Each wing panel of a model glider ends at the centre in a rib that leans 1.8° for the dihedral and butts against the other panel. Measured from the trailing edge and the flat underside, it holds a 6 mm joiner tube 135.7 mm ahead and 10 mm up, and a 2 mm alignment pin 44.9 mm ahead and 5 mm up. The pin is glued into one panel and slides into the other. Spar caps 8 mm wide pass above and below the tube, the upper 2 mm thick and the lower 1.5 mm. A 4 mm nose dowel lies 177.6 mm ahead and 6.1 mm up. Behind, the rib ends in a slot, 18 mm from the trailing edge. Wooden skins 0.5 mm thick close the wing, which is 20.4 mm deep here. At 6 g the joiner bears on its surroundings with up to 5 N per millimetre of length. Yearly need: 1,000.

The joiner's load peaks at the tube's mouth, so this rib gets about 5 × 2 = 10 N on the edge of its hole, and handling knocks on its face as well. Plywood 2 mm thick takes both without splitting along a grain. Laser cutting puts every hole and notch in place in one pass.

The outline follows the wing's section less the skins, so they lie on it from nose to tail. The tube's hole is 6.25 mm and the pin's 2.25 mm, which leaves 0.125 mm all round: for adhesive at the tube and at the pin's glued end, and for sliding in the other panel's rib, where the pin must stay free of adhesive. Their 91 mm spacing lets the small pin hold the panel's angle. The cap notches are 8.3 mm wide, a little over the caps, because the spar crosses the rib at a slant. I cut no lightening holes: this is the panel's exposed end.

CAD program (FreeCAD, mm):

```python
"""Rib A."""

import math
import FreeCAD as App
import Part
from FreeCAD import Vector

GLUE, TIGHT = 0.125, 0.02  # bond line on each side in a slot, and on a butt
FILM = 0.05  # iron-on polyester covering, and hinge tape
PANEL = 630
ROOT_CHORD, END_CHORD = 179, 126
TE_RUN, TE_SLOPE = 5, 0.21  # the two surfaces would meet this far behind the blunt trailing edge
SECTION = [  # modified N-10, from below round the nose: % of chord aft, % of chord up, radius
    (16, 0, 250), (8, 0.25, 60), (3.4, 0.8, 11), (-1.2, 3, 2.05), (2.2, 6.3, 11), (6, 8.4, 30),
    (11.5, 10.1, 45), (18.8, 11.1, 50), (30.5, 11.1, 200), (43, 10.5, 250), (56, 44 * TE_SLOPE, 150)]
NOSE, CREST = 3, 7  # rows of the nose and of the highest line
SHEET = 0.5
LE_D = 4  # nose dowel
SPAR_AT, CAP_WIDE, CAP_NARROW, CAP_PLAY = 23.5, 8, 5.5, 0.2
UPPER_CAP, LOWER_CAP = 2, 1.5
RIB, TE_NOTCH = 2, 4
RIB_X = 1
TE_WIDE = 22
JOINER_Z = 10
SOCKET_D = 6
PIN_D, PIN_Y, PIN_Z = 2, 45, 5  # incidence pin


def tan(angle):
    return math.tan(math.radians(angle))


SKIN = FILM + TIGHT  # depth of the wood under the film's outer face
CORE = SKIN + SHEET


def chord(x):
    return ROOT_CHORD + (END_CHORD - ROOT_CHORD) * x / PANEL + TE_RUN


def station(x, percent):
    return chord(x) * (1 - percent / 100) - TE_RUN


def aft_top(y, depth=0):
    return (y + TE_RUN) * TE_SLOPE - depth * math.hypot(1, TE_SLOPE)


def crest(x):
    return chord(x) * SECTION[CREST][1] / 100


def wing_bends():
    """The skin is flats and round bends, so that it unrolls: each bend's axis point and way, both normals, and radius."""
    rows = [(100, 0, 0), *SECTION, (100, 0, 0)]
    root, end = ([Vector(x, station(x, aft), chord(x) * up / 100) for aft, up, _ in rows] for x in (0, PANEL))
    normals = [(b - a).cross(c - a).normalize() for a, b, c in zip(root, root[1:], end)]
    return [(a - (m + n) * (row[2] / (1 + m.dot(n))), (b - a).normalize(), m, n, row[2])
            for a, b, m, n, row in zip(root[1:], end[1:], normals, normals[1:], SECTION)]


BENDS = wing_bends()


def skin_point(k, share, x, depth):
    """A point of bend k at station x."""
    centre, way, first, last, radius = BENDS[k]
    point = centre + (first * (1 - share) + last * share).normalize() * (radius - depth)
    point = point + way * ((x - point.x) / way.x)
    return Vector(point.y, point.z, -RIB / 2)


def airfoil(x, depth, rear):
    """The section at one station as a face, from rear to the nose: X forward, Y up."""
    arcs = [[skin_point(k, share, x, depth) for share in (0, 0.5, 1)] for k in range(len(SECTION))]
    low, high = Vector(rear, depth, -RIB / 2), Vector(rear, aft_top(rear, depth), -RIB / 2)
    edges = []
    before = low
    for arc in arcs:
        edges.append(Part.LineSegment(before, arc[0]).toShape())
        edges.append(Part.Arc(*arc).toShape())
        before = arc[2]
    edges.append(Part.LineSegment(before, high).toShape())
    edges.append(Part.LineSegment(high, low).toShape())
    return Part.Face(Part.Wire(edges))


SPAR_SWEEP = math.degrees(math.atan((station(0, SPAR_AT) - station(PANEL, SPAR_AT)) / PANEL))


def cap_half(x):
    return (CAP_WIDE + (CAP_NARROW - CAP_WIDE) * x / PANEL) / 2


inner, outer = RIB_X - RIB / 2, RIB_X + RIB / 2
lean = 0.04
rear = TE_WIDE - TE_NOTCH + TIGHT
spar, skew = station(RIB_X, SPAR_AT), station(inner, SPAR_AT) - station(outer, SPAR_AT)
nose = skin_point(NOSE, 0.5, RIB_X, SECTION[NOSE][2])
notch = 2 * cap_half(inner) + skew + CAP_PLAY
lower = CORE + LOWER_CAP + TIGHT + lean
upper = crest(outer) - CORE - UPPER_CAP - TIGHT - lean

rib = airfoil(outer + lean * 15, CORE + lean, rear).extrude(Vector(0, 0, RIB))

result = rib.cut([
    Part.makeCylinder(LE_D / 2 + skew * 0.7, RIB, nose),
    Part.makeBox(notch, 5, RIB, Vector(spar - notch / 2, lower - 5, -RIB / 2)),
    Part.makeBox(notch, 5, RIB, Vector(spar - notch / 2, upper, -RIB / 2)),
    Part.makeCylinder(SOCKET_D / 2 + GLUE, RIB, Vector(spar, JOINER_Z, -RIB / 2)),
    Part.makeCylinder(PIN_D / 2 + GLUE, RIB, Vector(PIN_Y - RIB_X * tan(SPAR_SWEEP), PIN_Z, -RIB / 2)),
])
Part.show(result)
```
